This is the moving spring of one relay circuit, carrying 10 A from a soldered lead to a contact rivet with a 2 mm shank and 4 mm heads. With the armature's hinge line as y = 0, the contact is centred at y = -26.4. A bar clamps the spring from y = -11.2 to -2.8 in a groove 4.7 mm wide, where insulating sleeves of 4 mm diameter stand 4 mm from centre at y = -7, on both sides in the middle circuit and on the inner side in the outer two. Above the bar, ribs leave 2.9 mm on the narrower side. The lead, 0.85 mm² of stranded copper, arrives at (-1.2, 0.1). After touching, the contact is pushed back 0.3 mm and must then press with 0.15 to 0.4 N, for millions of operations. Circuits are 8 mm apart with 1.1 mm barriers between the contacts. Quantity: 900,000 a year.

A spring that also conducts suggests phosphor bronze. A force of 0.15 to 0.4 N at 0.3 mm means a rate near 1 N/mm. With 15.2 mm free below the bar, a strip 4.6 x 0.3 mm gives 3EI/L³ = 0.97 N/mm, so 0.29 N. The stress at the root is then about 65 MPa, low enough for a long life.

The blade is a flat blank, silver plated. Its 4.6 mm width fits the groove and leaves over 1 mm to each barrier. Two round notches fit the sleeves and fix its position along the groove; 3.9 mm of width, or 1.17 mm², remains there for 10 A.

Above the bar the tab widens to 5.2 mm, because the 1.5 mm solder eye takes metal away. The lower end runs 2.6 mm past the contact's centre, with rounded corners, so its 4 mm heads are fully backed.

CAD program (FreeCAD, mm):

```python
"""Contact blade."""

import FreeCAD as App
import Part
from FreeCAD import Vector

PLAY = 0.2
SNUG = 0.1
POLE_PITCH = 8
SOLDER_EYE = 1.5
BETWEEN_X = (-POLE_PITCH / 2, POLE_PITCH / 2)
BAR_H = 8.4
RIVET_Y = -7
SLEEVE_D = 4
BLADE_T, BLADE_W, BLADE_TAB, BLADE_RISE, CONTACT_Y = 0.3, 4.6, 5.2, 1.5, -26.4
EYE_X, EYE_RISE = -1.2, 0.1  # where a lead is hooked through its blade and soldered
CONTACT_SHANK = 2
RIVETS = [(x, RIVET_Y) for x in BETWEEN_X]
BLADE_ROOT = RIVET_Y - BAR_H / 2


def span(xs, ys, r):
    """A plate between two x and two y, with corner radius r."""
    w, h = abs(xs[1] - xs[0]), abs(ys[1] - ys[0])
    plate = Part.makeBox(w, h, BLADE_T, Vector(min(xs), min(ys), 0))
    corners = [e for e in plate.Edges if e.BoundBox.ZLength > BLADE_T / 2]
    return plate.makeFillet(r, corners)


def about(half, middle=0):
    return middle - half, middle + half


def disc(d, x, y):
    return Part.makeCylinder(d / 2, BLADE_T + 2, Vector(x, y, -1))


blade = span(about(BLADE_TAB / 2), (BLADE_ROOT + BAR_H + PLAY, BLADE_RISE), r=0.25)
blade = blade.fuse(span(about(BLADE_W / 2), (CONTACT_Y - 2.6, 0), r=1)).removeSplitter()
for x, y in RIVETS:  # notches that key it to the bar's sleeves
    blade = blade.cut(disc(SLEEVE_D + SNUG, x, y))
blade = blade.cut(disc(CONTACT_SHANK, 0, CONTACT_Y))
blade = blade.cut(disc(SOLDER_EYE, EYE_X, EYE_RISE))

result = blade
Part.show(result)
```
